A cast link of a robot arm has a round opening, through which its flange screws are driven. This cover closes it. Datum: the opening's axis and the flange's face under it.

- Opening: 62 mm across, in a curved skin 3.5 mm thick. The skin stands 33 mm above the flange on the axis and falls to about 26 mm at the edge nearest the arm's end. The cover continues it without a step.
- Flange: three M3 threads, 7 mm deep, at 30°, 150° and 270° on a 50 mm circle. Between them, on the same circle, stand six screw heads, 8.5 mm across and 5 mm high.
- Three wires come in around 90° and run down through the middle, up to 20 mm above the flange.
- It carries no arm load, only knocks and wiping.
- Painted to match the link. 100 a year.

The outside is a piece of the link's own double-curved skin, which sheet cannot follow, and a mould for 100 a year is hard to justify. PA12 powder printing makes skin and supports in one piece, and it can be filled and painted to match the casting.

The cover is 61.4 mm across, 0.3 mm clear all round, with a 3.5 mm wall like the link's. Nothing under the skin can hold it except the flange, so three legs of 9 mm diameter reach down to the threads. They pass about 4 mm clear of the screw heads. Three legs leave the 90° side and the middle open for the wires.

The screw holes are counterbored until the heads sit 19 mm above the flange. M3 × 25 screws then reach 6 mm into its 7 mm threads, and their heads lie well below the surface.

CAD program (CadQuery, mm):

```python
"""Elbow cover. The opening's axis runs outward along +Y at x = 0, z = 119, and the flange's face is y = 83; 0° points to +X and 90° to -Z."""

import math
import cadquery as cq

SEAM_Y = 76
ELBOW_BAR = 119
WALL = 3.5
SEAM_FLANGE = 7
COVER_LEG = 9
COVER_GAP = 0.3
COVER_SEAT = 19


def bar_rows(r, span):
    """The rows of a U-shaped bar between two barrels of radius r."""
    half = [(76, -r, 76, r, r, 2), (90, 0.5 - r, 78.5, r + 0.3, r, 2.05), (108, 9 - r, 81, r + 1.5, r, 2.4), (116, 34 - r, 83, r + 4, r, 2.7)]
    return [*half, (117, span / 2, 84, span / 2, r, 2.8), *[(y_out, span - z_out, y_in, span - z_in, w, n) for y_out, z_out, y_in, z_in, w, n in half[::-1]]]


BARREL_D = 84
OUT_PCD = 44
SEAM_PCD = OUT_PCD + 6
HAND_HOLE = SEAM_PCD + 12
CLEAR = 3.4  # M3
CAP_HEAD = 5.5
STEPS = 16  # of the loft, from the bar's side to its middle


def guides(rows):
    """For each row its four extreme points (+x, outer, -x, inner), a bulge for each quarter between them, and its fullness."""
    result = []
    for y_out, z_out, y_in, z_in, half, full in rows:
        y, z = (y_out + y_in) / 2, (z_out + z_in) / 2
        result.append([half, y, z, 0, y_out, z_out, -half, y, z, 0, y_in, z_in, *[0] * 12, full])
    return result


def slopes(rows):
    """How each number changes at each row, on curves that pass through the rows and never overshoot them."""
    rates = [[v - u for u, v in zip(a, b)] for a, b in zip(rows, rows[1:])]
    return [rates[0], *([2 * p * q / (p + q) if p * q > 1e-9 else 0 for p, q in zip(a, b)] for a, b in zip(rates, rates[1:])), rates[-1]]


def corners(row, start=0):
    return [cq.Vector(*row[start + k:start + k + 3]) for k in (0, 3, 6, 9)]


def inset(rows, wall):
    """The guides of the room inside a wall of that thickness; its two ends stay in their planes."""
    result = []
    for k, (row, slope) in enumerate(zip(rows, slopes(rows))):
        points, rates, end = corners(row), corners(slope), k in (0, len(rows) - 1)
        moves, bulges = [], []
        for i in range(4):
            across = points[i - 2] - points[i]
            normal = (across if end else rates[i].cross(points[i - 3] - points[i - 1])).normalized()
            moves.append(normal * math.copysign(wall, normal.dot(across)))
        for i in range(4):
            along = (rates[i] + rates[i - 3]) * 0.5 + (rates[i] + rates[i - 3] - rates[i - 1] - rates[i - 2]) * 0.1
            normal = along.cross(points[i - 3] - points[i]).normalized()
            reached = normal.dot(moves[i] + moves[i - 3]) / math.sqrt(2)
            bulges.append(normal * math.copysign(0 if end else max(wall - abs(reached), 0) / 0.75, reached))
        moved = [point + move for point, move in zip(points, moves)]
        result.append([v for vector in (*moved, *bulges) for v in vector.toTuple()] + [row[-1]])
    return result


def section(net, t):
    """A closed wire along the bar's outer side, t of the way from its +x side to its middle, with one edge from each row to the next."""
    weights = ((1 - t) ** 3, 3 * t * (1 - t) ** 2, 3 * t**2 * (1 - t), t**3)
    poles = [sum((p * w for p, w in zip(points, weights)), cq.Vector(0, 0, 0)) for points in net]
    foot = cq.Vector(net[0][0].x * (1 - t), SEAM_Y / 2, 0.6 * ELBOW_BAR)  # well below the cover
    edges = [cq.Edge.makeBezier(poles[k:k + 4]) for k in range(0, len(poles) - 1, 3)]
    return cq.Wire.assembleEdges([*edges, cq.Edge.makeLine(poles[-1], foot), cq.Edge.makeLine(foot, poles[0])])


def skin(rows, wall=0):
    """The bar under its outer side, from the middle row to the last, or with wall the room inside it."""
    rows, net = inset(guides(rows), wall) if wall else guides(rows), []
    for row, slope in zip(rows, slopes(rows)):
        for way in (-1, 0, 1):
            line = [v + way * s / 3 for v, s in zip(row, slope)]
            (side, outer, far_side, inner), bulge, pull = corners(line), corners(line, 12)[0], (2 ** (-1 / row[-1]) - 0.5) / 0.75
            net.append([side, side + (outer - inner) * pull + bulge, outer + (side - far_side) * pull + bulge, outer])
    net = net[len(net) // 2:-1]
    half = cq.Workplane(obj=cq.Solid.makeLoft([section(net, step / STEPS) for step in range(STEPS + 1)]))
    return half.union(half.mirror("YZ"), clean=False)


def bar_seam(span, offset=0):
    return cq.Workplane(cq.Plane(origin=(0, SEAM_Y + offset, span), xDir=(1, 0, 0), normal=(0, 1, 0)))


def bar_cover(span):
    """It shuts the hand hole flush, and stands on the flange with three legs."""
    rows = bar_rows(BARREL_D / 2, span)
    legs = bar_seam(span).polarArray(SEAM_PCD / 2, 30, 360, 3).circle(COVER_LEG / 2).extrude(BARREL_D)
    room = skin(rows, WALL).cut(legs, clean=False)
    return (
        bar_seam(span, SEAM_FLANGE)
        .circle(HAND_HOLE / 2 - COVER_GAP)
        .extrude(BARREL_D - SEAM_FLANGE)
        .intersect(skin(rows), clean=False)
        .cut(room, clean=False)
        .copyWorkplane(bar_seam(span, SEAM_FLANGE + 2 * COVER_SEAT))
        .polarArray(SEAM_PCD / 2, 30, 360, 3)
        .cboreHole(CLEAR, CAP_HEAD + 0.5, COVER_SEAT, 2 * COVER_SEAT, clean=False)
    )


result = bar_cover(ELBOW_BAR)
```
